We need a wheel rim for a hand cart, 160,000 a year, at a low price. It takes a stock 3.00-4 pneumatic tyre with inner tube at 2 bar: bead seat 100 mm, about 55 mm between the flanges, valve stem 8 mm, bent at a right angle to point outboard between hub and barrel. Owners will change tyres with hand levers. Two flanged ball bearings carry it, 35 mm outside and 11 mm wide, each with a 38 x 1.5 mm flange at its outer end. On the axle there is room for hub and bearings from 45 mm inboard of the tyre's middle to 12 mm outboard. The wheel carries 810 N, and 1.3 kN against a kerb. It stands outdoors from -15 to 60 °C.

A pressed steel rim would need a welded hub and paint. Moulded in PP with 30% glass, rim, hub and bearing seats come out as one piece that can't rust, and the numbers pay for the mould.

The flanges stand 12 mm above the seat. To get a bead over them by hand, the barrel has a well just as deep: one side of the bead drops in while the other is levered over.

The hub is 54 mm long and sits mostly inboard, as the axle's room demands, which spreads the bearings. Their seats are 34.8 mm, a press fit of 0.2 mm, and the bearing flanges lie on the hub's ends. A 3 mm disc and five 3 mm ribs join hub and barrel in place of thick plastic that would sink.

Two slides form seat, well and the 9 mm valve hole. A disc gate inside the hub fills the hub without a weld line, and is then drilled out.

The part in FreeCAD (millimetres):

```python
"""Rim."""

from math import radians, sin, tan
import FreeCAD as App
import Part
from FreeCAD import Vector

WALL = 3
BEAD, FLANGE, RIM_WALL = (50, 27), (62, 29.5), 4
WELL = [(BEAD[0], 17), (38, 12)]  # as deep as the flange is high: a bead drops in while its far side is levered over
HUB_Z, HUB_R, RIBS, RIB_T = (-43.5, 10.5), 21, 5, 3
BEARING_W = 11
BEARING_FLANGE = (38, 1.5)
SEAT_D, SEAT_L, GATE_D, GATE_T = 34.8, 8, 25, 2.5  # the bearings' press fit; a disc gate in the hub is drilled out
VALVE_Z = 7
VALVE_HOLE = 9

AXIS = Vector(0, 0, 1)


def rounded(corners):
    """A face from corners (radius, z) or (radius, z, fillet), on the -x side of the XZ plane."""
    points = [Vector(-c[0], 0, c[1]) for c in corners]
    bends = []
    for i, (point, corner) in enumerate(zip(points, corners)):
        if len(corner) < 3:
            bends.append((point, None, point))
            continue
        r = corner[2]
        u = (points[i - 1] - point).normalize()
        v = (points[(i + 1) % len(points)] - point).normalize()
        half_angle = u.getAngle(v) / 2
        length = r / tan(half_angle)
        middle = point + (u + v).normalize() * (r / sin(half_angle) - r)
        bends.append((point + u * length, middle, point + v * length))
    edges = []
    for i, (start, middle, end) in enumerate(bends):
        edges.append(Part.LineSegment(bends[i - 1][2], start).toShape())
        if middle is not None:
            edges.append(Part.Arc(start, middle, end).toShape())
    return Part.Face(Part.Wire(edges))


def mirrored(half):
    """The corners of an outline that is symmetric about the x axis, from those of its half."""
    return half + [(x, -y, *r) for x, y, *r in reversed(half)]


def turned(corners):
    """The solid of revolution about the z axis from an outline of corners (radius, z) or (radius, z, fillet)."""
    return rounded(corners).revolve(Vector(0, 0, 0), AXIS, 360)


RIM_FACE = FLANGE[1] + 3

dish, floor, draft = BEAD[0] - RIM_WALL, WELL[1][0] - RIM_WALL, tan(radians(0.6))
step = [z + 0.7 * RIM_WALL for _, z in WELL]

# each rib is thickest at z = 0 and narrows both ways
height = -HUB_Z[0]
root, tip = RIB_T / 2, RIB_T / 2 - height * tan(radians(0.5))
section = [(root, 0), (tip, height), (-tip, height), (-root, 0), (-tip, -height), (tip, -height), (root, 0)]
rib = Part.Face(Part.makePolygon([Vector(HUB_R - 2, y, z) for y, z in section])).extrude(Vector(dish - HUB_R + 4, 0, 0))

# the ribs slope from the hub's ends to the barrel
slopes = turned([(0, HUB_Z[0] + 2), (HUB_R, HUB_Z[0] + 2), (BEAD[0], 5 - BEAD[1]), (BEAD[0], BEAD[1] - 2), (HUB_R, HUB_Z[1] - 1), (0, HUB_Z[1] - 1)])
slopes = slopes.rotated(Vector(0, 0, 0), AXIS, 180)  # keeps the seam out of the rib at -x
ribs = [rib.rotated(Vector(0, 0, 0), AXIS, (180 + 360 * i) / RIBS).common(slopes) for i in range(RIBS)]

barrel = turned(mirrored([BEAD, FLANGE, (FLANGE[0], RIM_FACE, 1.5), (dish + 0.3, RIM_FACE - 2, 3.5), (dish, step[0], 1.5), (floor + 0.2, step[1], 4), (floor, WALL / 2, 1), (HUB_R - 1, WALL / 2)]))
hub = turned([(0, HUB_Z[0]), (HUB_R, HUB_Z[0]), (HUB_R - HUB_Z[0] * draft, 0), (HUB_R + 0.2, HUB_Z[1]), (0, HUB_Z[1])])

# the well, and the bore with its two straight bearing seats
well = turned(mirrored(WELL))
seat, depth = SEAT_D / 2, BEARING_W - BEARING_FLANGE[1]
inboard, outboard = (
    [(0, end), (seat + 0.4, end), (seat, end + way * (depth - SEAT_L)), (seat, end + way * depth)]
    for end, way in zip(HUB_Z, (1, -1))
)
bore = turned([*inboard, (seat - 0.5, -GATE_T), (GATE_D / 2, -GATE_T), (GATE_D / 2, 0), (seat - 0.5, 0), *outboard[::-1]])

valve = Part.makeCylinder(VALVE_HOLE / 2, 2 * RIM_WALL, Vector(WELL[1][0], 0, VALVE_Z), Vector(-1, 0, 0))

result = barrel.fuse(hub).multiFuse(ribs).cut(well).cut(bore).cut(valve).removeSplitter()
Part.show(result)
```
